Two bays open in the flat underside of a tilting cradle, one on each side of the rotary platter's brake. Each needs a removable panel that keeps out coolant while the cradle swings over a mill's table.

Measure from the platter's axis. A bay reaches from 96 to 258 mm outward and 75.5 mm to each side. The underside ends at 271.5 mm outward and 87.5 mm to each side. The second bay lies turned half round and begins 14 mm further out; its land is otherwise the same.

The brake's cover ends 80 mm from the axis. In its middle turns a disc 164 mm across, which lies from 0.5 to 2.8 mm below the underside, at the panel's own level. A 1 mm rubber gasket, pressed to 0.8 mm, goes between panel and cradle.

Each bay is leak-tested after assembly through a 4 mm hole, which a rubber plug then shuts. The panel carries no load but its gasket's pressure. Plan for 600 a year.

A flat land all round the bay allows a flat panel, so it is laser-cut from 2 mm DC01 steel, tumbled to break its edges and powder coated against coolant. On its 0.8 mm gasket it ends 2.8 mm below the underside, level with the disc.

The panel is 191 × 175 mm and covers the land to its outer edges. Its inner edge stands 80.5 mm from the platter's axis, 0.5 mm from the brake's cover. The turning disc reaches 82 mm and would strike a straight edge there, so I cut an arc of 83.5 mm radius into it. That leaves 1.5 mm.

Thin sheet bows between its screws and lets the gasket go slack. Thirteen M4 screws therefore follow the land, nowhere more than 69 mm apart. Along the sides they stand 81.5 mm from the centre line, in the middle of the 12 mm land.

The 4 mm test hole lies over the bay, clear of the gasket. One panel fits both bays.

CAD program (build123d, mm):

```python
"""Cradle panel."""

from build123d import *

HALF = 87.5
CRADLE_X = 271.5
PLATE_W = 160
ROTARY_DISC_D = 164
DISC_ROOM = ROTARY_DISC_D + 3
PANEL_T = 2
CLEAR = {3: 3.2, 4: 4.5, 5: 5.5, 6: 6.6, 8: 9, 10: 11}


def both(*values):
    return [s * v for v in values for s in (-1, 1)]


PANEL_HOLES = [(x, y) for x in (104, 172, 241) for y in both(81.5)] + [(265.5, y) for y in (-63, 0, 63)] + [(87, y) for y in both(30, 67)]
TEST_HOLE = (225, 39)


def rounded(x0, x1, y0, y1, r):
    with BuildSketch(mode=Mode.PRIVATE) as s:
        with Locations(((x0 + x1) / 2, (y0 + y1) / 2)):
            RectangleRounded(abs(x1 - x0), abs(y1 - y0), r)
    return s.sketch


def plate(outline, thickness, *holes):
    """A flat piece on z = 0; holes are (diameter, places)."""
    with BuildPart() as p:
        with BuildSketch():
            add(outline)
            for d, places in holes:
                with Locations(*places):
                    Circle(d / 2, mode=Mode.SUBTRACT)
        extrude(amount=thickness)
    return p.part


def panel_outline():
    with BuildSketch() as s:
        add(rounded(PLATE_W / 2 + 0.5, CRADLE_X, -HALF, HALF, 2))
        Circle(DISC_ROOM / 2, mode=Mode.SUBTRACT)
    return s.sketch


result = plate(panel_outline(), PANEL_T, (CLEAR[4], PANEL_HOLES), (4, [TEST_HOLE]))
```
